A laser scanner focuses by moving its lens 3.5 mm up and down from mid-travel, and this arm carries the lens on a small slide. At mid-travel, in mm from the lens axis (x, y) and the slide carriage's centre (z), the carriage's face is at y 16 with M2 threads at x ±6, z ±4; the 12.5 mm lens has its upper rim at z 27.2 and passes an 11 mm beam; a nut with a 6 mm sleeve and 18 mm flange holds the arm down at x 32, y 0, kept from turning by a 2.5 mm pin at y 6; and a spring, 6.8 mm inside, pushes up there with up to 7 N. A wall top at z 19.5 and a 7 mm screw head at z 29.5, on a 4 mm shoulder at x 16, y 28, end the travel; a metal-sensing switch looks up at x 16, y 18.5. The head reverses at 10 m/s²; make 250 a year.

The arm links the lens, the slide and the focus screw, so it is one piece of 6061-T6: a 50 x 44 x 7 mm plate with a leg 20 mm wide and 6 mm thick. Milling it whole keeps the lens seat square to the slide. Being metal, the plate also serves as the sensor's target.

The leg reaches down to the carriage. Its front face stays 4.5 mm from the edge of the beam.

The lens goes in from below, into a 12.6 mm bore 4.2 mm deep, and seats on a lip with an 11 mm opening.

The nut's hole is 6.6 mm. That gives the 6 mm sleeve 0.3 mm of float all round, yet still leaves a seat for the spring. The pin is pressed into a reamed hole beside it.

The upper stop's counterbore is 4 mm deep, which puts its floor 3.5 mm under the screw head. The mass is about (50 × 44 × 7 + 20 × 6 × 32) × 0.0027 = 52 g, or 0.5 N at each turn.

The model, in build123d:

```python
"""Lens arm, at mid-travel. The origin is on the lens axis, 42 below the slide carriage's centre."""

from dataclasses import dataclass
from build123d import *

UP = (0, 0, 1)
DOWN = (0, 0, -1)
FRONT = (0, -1, 0)
BELOW = (Align.CENTER, Align.CENTER, Align.MAX)
CUT = Mode.SUBTRACT
PITCH = {2: 0.4, 3: 0.5, 4: 0.7, 5: 0.8, 8: 1.25, 12: 1}  # metric coarse threads, and the fine M12 x 1
CLEAR = {2: 2.4, 3: 3.4, 4: 4.5, 5: 5.5, 8: 9}  # their clearance holes


def grid(xs, ys, z=0):
    return [(x, y, z) for x in xs for y in ys]


def about(middle, half):
    return middle - half, middle + half


def facing(points, way=UP, lift=0):
    return [Plane(p, z_dir=way).offset(lift).location for p in points]


def slab(xs, ys, zs, mode=Mode.ADD):
    """A box between the given faces."""
    with Locations((min(xs), min(ys), min(zs))):
        Box(*[max(span) - min(span) for span in (xs, ys, zs)], align=Align.MIN, mode=mode)


@dataclass
class Holes:
    """Like holes: their mouths, diameter and depth, and the way that their face looks."""

    mouths: list
    d: float
    depth: float
    up: tuple = UP
    kind: str = "drill"  # drill, ream, tap, blind ream or blind tap
    sink: float = 0  # countersink's diameter
    bore: tuple = ()  # counterbore's diameter and depth

    def places(self, lift=0):
        """Where screws seat, over a piece of the given thickness."""
        return facing(self.mouths, self.up, lift - (self.bore[1] if self.bore else 0))

    def backs(self):
        """Where screws seat that come from the far side."""
        return facing(self.mouths, -Vector(self.up), self.depth)

    def cut(self):
        with Locations(*facing(self.mouths, self.up)):
            Cylinder(self.d / 2, self.depth, align=BELOW, mode=CUT)
            if self.kind == "blind tap":
                Cylinder((self.d - PITCH[self.d]) / 2, self.depth + 2 * PITCH[self.d], align=BELOW, mode=CUT)
            if self.sink:
                Cone(self.d / 2, self.sink / 2, (self.sink - self.d) / 2, align=BELOW, mode=CUT)
            if self.bore:
                Cylinder(self.bore[0] / 2, self.bore[1], align=BELOW, mode=CUT)


HEAD_HALF = 32
HEAD_WALL = 8
HEAD_TOP = 61.5
LENS_BORE = 12.6
APERTURE = 11
FOCUS = 3.5
FOCUS_X = 32
SLIDE_Z = 42
SLIDE_H = 8
OBJECTIVE_SEAT = 4.2
ARM_X, ARM_Y, ARM_T, ARM_LEG, ARM_STOP, STOP_L = (-10, 40), (-10, 34), 7, (20, 6, 32), (16, 28), 10
ARM_Z = HEAD_TOP + FOCUS
SLIDE_TAPS = grid(about(0, 4), about(0, 6), SLIDE_H)
FOCUS_NUT = (6, 5)
FOCUS_FLOAT = 0.6
FOCUS_PIN = (2.5, 8)
FOCUS_PIN_Y = 6
ARM_LEG_Y = HEAD_HALF - HEAD_WALL - SLIDE_H - ARM_LEG[1]
ARM_HOLES = dict(
    lens=Holes([(0, 0, ARM_Z)], APERTURE, ARM_T, DOWN, bore=(LENS_BORE, OBJECTIVE_SEAT)),
    nut=Holes([(FOCUS_X, 0, ARM_Z + ARM_T)], FOCUS_NUT[0] + FOCUS_FLOAT, ARM_T),
    pin=Holes([(FOCUS_X, FOCUS_PIN_Y, ARM_Z + ARM_T)], FOCUS_PIN[0] - 0.02, ARM_T, kind="ream"),
    stop=Holes([(*ARM_STOP, ARM_Z + ARM_T)], CLEAR[4], ARM_T, bore=(7.5, ARM_T + 2 * FOCUS - STOP_L)),
    slide=Holes([(x, ARM_LEG_Y, SLIDE_Z + z) for z, x, _ in SLIDE_TAPS], CLEAR[2], ARM_LEG[1], FRONT),
)

with BuildPart() as arm:
    slab(ARM_X, ARM_Y, (ARM_Z, ARM_Z + ARM_T))
    slab(about(0, ARM_LEG[0] / 2), (ARM_LEG_Y, ARM_LEG_Y + ARM_LEG[1]), (ARM_Z - ARM_LEG[2], ARM_Z))
    for holes in ARM_HOLES.values():
        holes.cut()

result = arm.part
```
